- Staff flip this by hand to release one wheel's parking brake, so that a dead power chair can be pushed. It must stay where it is put, and one shape must serve both sides.
- Datum: pivot axis, on an upright wall. Pivot bush 10 mm in diameter and 8 mm long, then a 14 mm flange 2 mm thick.
- Brake wire: leaves its sheath 30 mm behind and 8 mm below the axis, 15.5 mm off the wall. Draw it at least 8 mm; allow 100 N.
- Stop: a screw head, 7 mm across and 4 mm high, on the wall 16 mm from the axis, 52.5 degrees above forward.
- Switch plunger, 24 mm above the axis and 24 mm off the wall: held in at home with its tip 14 mm behind the axis, free once the lever moves.
- 200 a year, indoors.

The lever stays put by going over centre. Its crank pin sits 12 mm from the pivot and swings 105 degrees, from nearly upright to flat forward. That draws the wire 9.5 mm and ends 15 degrees past dead centre, where the wire's own pull holds the lever on its stop.

The stop is a curved slot in the back, 7.5 mm wide and 4.6 mm deep, that runs over the screw head. A flag stands out 30 mm from the wall to press the plunger. It has a flank on each side, and the whole outline is symmetrical, so the same lever fits left and right.

The pin's head is an undercut, which would need a mould with slides. At 200 a year it is printed in PA12. The pin is 5 mm thick and 3 mm long; 100 N bends it to about 12 MPa.

The part in CadQuery (millimetres):

```python
"""Brake lever."""

from math import atan2, cos, degrees, hypot, radians, sin
import cadquery as cq

COVER_AT = 184
COVER_T = 12
TRAY_X = COVER_AT + COVER_T
LEVER_AT, LEVER_STOP_R, LEVER_CRANK, LEVER_SWING, LEVER_T = (153, 80), 16, 12, 105, 14
LEVER_BUSH = ([(10, 8), (14, 2)], [(6.2, 10)])
FREEWHEEL_AT = (172, 104)
FLAG_Y = 139


def polar(r, angle):
    return r * cos(radians(angle)), r * sin(radians(angle))


def spun(point, angle):
    return polar(hypot(*point), degrees(atan2(point[1], point[0])) + angle)


def arc_slot(r, width, a0, a1, depth):
    inner, outer, mid = r - width / 2, r + width / 2, (a0 + a1) / 2
    return (
        cq.Workplane("XY")
        .moveTo(*polar(outer, a0))
        .threePointArc(polar(outer, mid), polar(outer, a1))
        .tangentArcPoint(polar(inner, a1), relative=False)
        .threePointArc(polar(inner, mid), polar(inner, a0))
        .tangentArcPoint(polar(outer, a0), relative=False)
        .close()
        .extrude(depth)
    )


half = [(7, 26, 8.5), (25, 7, 10), (45, 7, 6)]
flank = [spun((FLAG_Y - LEVER_AT[0], LEVER_AT[1] - FREEWHEEL_AT[1] + along), LEVER_SWING) for along in (-8, 4.5)]

# laid forward, it draws the wire 9.5 mm and stops 15 degrees past the dead centre
lever = (
    cq.Workplane("XY")
    .polyline([(-14, 0), *[(x, y) for x, y, r in half], *[(x, -y) for x, y, r in half[::-1]]])
    .close()
    .extrude(LEVER_T)
)
for corner_x, _, r in [(-14, 0, 9), *half]:
    lever = lever.edges("|Z").filter(lambda e: abs(e.Center().x - corner_x) < 1e-3).fillet(r)
lever = lever.faces(">Z").edges().fillet(1.5)

# the wire's eye hangs here
eye_pin = (
    cq.Workplane("XY", origin=(LEVER_CRANK, 0, LEVER_T))
    .circle(5 / 2)
    .extrude(3)
    .union(cq.Workplane("XY", origin=(LEVER_CRANK, 0, LEVER_T + 3)).circle(8 / 2).extrude(2))
)

# the flag for the freewheel switch, with a flank for either side
flag = (
    cq.Workplane("XY", origin=(0, 0, LEVER_T / 2))
    .polyline([*[(x, -y) for x, y in flank], *flank[::-1]])
    .close()
    .extrude(TRAY_X - FREEWHEEL_AT[0] + 6 - LEVER_T / 2)
    .edges("|Z")
    .fillet(1.5)
)
lever = lever.union(eye_pin).union(flag)

bush_seat = LEVER_BUSH[0][0][1] - 0.4
lever = (
    lever
    .cut(cq.Workplane("XY").circle(10.5 / 2).extrude(LEVER_T))
    .cut(cq.Workplane("XY", origin=(0, 0, bush_seat)).circle(14.6 / 2).extrude(LEVER_T - bush_seat))
    .cut(arc_slot(LEVER_STOP_R, 7.5, -LEVER_SWING / 2, LEVER_SWING / 2, 4.6))
)

result = lever
```
